Close the resolver cup at the back of a servo motor, so that dust and hose water stay out but a fitter can open it again after years.

Taking the cup's rim as zero: the cup's bore is 95 mm, its seat 9 mm deep, with a lead-in of 1 × 2.5 mm. Four M3 threads, 10 mm deep, lie at (±32.9, ±45.3) mm from the centre. Inside, two leads loop up to 7 mm beyond the rim, within a circle of 86 mm. Behind the rim 50 mm are free.

The cover bears no load beyond its screws and a knock in handling. 3,000 a year.

At 3,000 a year a die casting in A380 gives the thin dome, lugs and screw holes in one shot. Only the spigot and joint face are turned.

The spigot is 94.9 mm across and 8 mm long, so it stays within the 9 mm seat. It carries a groove for a 2 mm O-ring, and about 1.7 mm of wall remains under that groove. The seal therefore does not depend on how hard the four small screws pull.

The dome is 13.5 mm high, 14.5 mm at the boss in its middle, with a 3 mm roof. Its inside lies 10.5 mm beyond the rim, 3.5 mm clear of the leads. Four lugs, 7 mm high, put the screw heads outside the sealed bore. Thirty gussets run between rim and dome.

An O-ring holds a cover fast once the screws are out, so two notches 8 mm wide under the rim take a blade.

The part in build123d (millimetres):

```python
"""Rear cover."""

import functools
import math
from build123d import *

CLEAR = {2.5: 2.9, 3: 3.4, 4: 4.5, 5: 5.5, 6: 6.6}
LEAD_IN = 0.5
DRAFT = 2
SKIM = 0.5  # machining stock of the die castings
CORD_DEPTH = 1.6
CORD_GROOVE = 2.8
SPIGOT_L = 9
SPIGOT_GROOVE = 3
SPIGOT_PLAY = 0.1
CUP_BORE = 95
LUG_AT, LUG_ANGLE, LUG_R = 56, 54, 4
COVER_D, COVER_RIM, COVER_H, COVER_DOME_D, COVER_EDGE = 102, 4, 13, 95, 1.5
COVER_PANEL_D, COVER_PANEL_H = 90, 0.5
COVER_WALL, COVER_INSIDE, COVER_SPIGOT, COVER_GROOVE = 2.5, 88, 8, 2.6
PRY_W, PRY_H, PRY_IN, PRY_ANGLE = 8, 1.5, 49, 76  # two notches under the rim for a blade
COVER_LUG_H, COVER_BOSS_D, COVER_BOSS_H, DIMPLE_D = 7, 18, 1.5, 3
GUSSETS, GUSSET_T, GUSSET_H = 30, 1.5, 6
UP = (Align.CENTER, Align.CENTER, Align.MIN)


def polar(radius, angle):
    return radius * math.cos(math.radians(angle)), radius * math.sin(math.radians(angle))


def corners(x, y):
    return [(x, y), (-x, y), (-x, -y), (x, -y)]


LUGS = corners(*polar(LUG_AT, LUG_ANGLE))


def revolved(points, rounds=None):
    """A ring from its half section in (radius, z); rounds gives the fillets, by corner."""
    with BuildPart() as ring:
        with BuildSketch(Plane.XZ) as half:
            Polygon(*points, align=None)
            for corner, radius in (rounds or {}).items():
                fillet(half.vertices().sort_by_distance((*points[corner], 0))[0], radius)
        revolve(axis=Axis.Z)
    return ring.part


def spigot(d, face, way, length=SPIGOT_L, land=SPIGOT_GROOVE):
    """A spigot for a bore of d, from its lead-in to its root at z = face, with the O-ring's groove."""
    r, floor = (d - SPIGOT_PLAY) / 2, d / 2 - CORD_DEPTH
    steps = [(r - LEAD_IN, length), (r, length - 2 * LEAD_IN), (r, land + CORD_GROOVE), (floor, land + CORD_GROOVE), (floor, land), (r, land), (r, 0)]
    return [(radius, face + way * along) for radius, along in steps]


def lugged(d):
    """The outline of the cup's rim and of its cover: a circle, and four lugs with flat flanks."""
    x, y = LUGS[0]
    with BuildSketch() as rim:
        Circle(d / 2)
        RectangleRounded(2 * (x + LUG_R), 2 * (y + LUG_R), LUG_R)
    return rim.sketch


def pry_notches():
    with BuildPart() as notches:
        with BuildSketch(Plane.XY.offset(PRY_H)):
            with PolarLocations(PRY_IN + PRY_W / 2, 2, PRY_ANGLE):
                RectangleRounded(PRY_W, PRY_W, 1)
        extrude(amount=-2 * PRY_H, taper=-3 * DRAFT)
    return notches.part


@functools.cache
def rear_cover_casting():
    dome, ring, inside, lip = COVER_DOME_D / 2, CUP_BORE / 2 + SKIM, COVER_INSIDE / 2, -COVER_SPIGOT - SKIM
    panel, boss, crown, ceiling = COVER_PANEL_D / 2, COVER_BOSS_D / 2, COVER_H + COVER_BOSS_H, COVER_H - COVER_WALL
    with BuildPart() as gusset:
        for z, tip, thick in ((COVER_RIM - 0.5, COVER_D / 2 - 0.5, GUSSET_T + 0.3), (COVER_RIM + 0.5, COVER_D / 2 - 0.6, GUSSET_T + 0.2), (COVER_RIM + GUSSET_H, dome - 0.5, GUSSET_T - 0.3)):
            with BuildSketch(Plane.XY.offset(z)):
                with Locations((dome - 1.5, 0)):
                    Rectangle(tip - dome + 1.5, thick, align=(Align.MIN, Align.CENTER))
        loft(ruled=True)
    with BuildPart() as cover:
        with BuildSketch(Plane.XY.offset(-SKIM)):
            add(lugged(COVER_D))
        extrude(amount=COVER_RIM + SKIM, taper=DRAFT)
        below = [(0, lip), (ring, lip), (ring + 0.3, -SKIM), (ring + 2, -SKIM), (ring + 2, COVER_RIM)]
        above = [(dome, COVER_RIM), (dome - 0.4, COVER_H), (panel + 0.3, COVER_H), (panel, COVER_H + COVER_PANEL_H), (boss + 0.3, COVER_H + COVER_PANEL_H), (boss, crown), (DIMPLE_D / 2, crown), (0, crown - 1)]
        add(revolved(below + above, {2: 0.8, 5: 0.8, 6: COVER_EDGE}))
        with Locations(*[(x, y, COVER_RIM - 1) for x, y in LUGS]):
            Cone(LUG_R - 0.3, LUG_R - 0.5, COVER_LUG_H - COVER_RIM + 1, align=UP)
        with PolarLocations(0, GUSSETS, 180 / GUSSETS):
            add(gusset.part)
        add(revolved([(0, lip), (inside + 0.3, lip), (inside - 0.4, ceiling), (0, ceiling)], {2: 1.5}), mode=Mode.SUBTRACT)
        with Locations(*[(x, y, -SKIM) for x, y in LUGS]):
            Cone(CLEAR[3] / 2, CLEAR[3] / 2 + 0.3, COVER_LUG_H + SKIM, align=UP, mode=Mode.SUBTRACT)
        add(pry_notches(), mode=Mode.SUBTRACT)
    return cover.part


def cover_spigot():
    return spigot(CUP_BORE, 0, -1, COVER_SPIGOT, COVER_GROOVE)


with BuildPart() as cover:
    add(rear_cover_casting())
    add(revolved([(0, -COVER_SPIGOT), *cover_spigot(), (COVER_D, 0), (COVER_D, 2 * COVER_H), (0, 2 * COVER_H)]), mode=Mode.INTERSECT)

result = cover.part
```
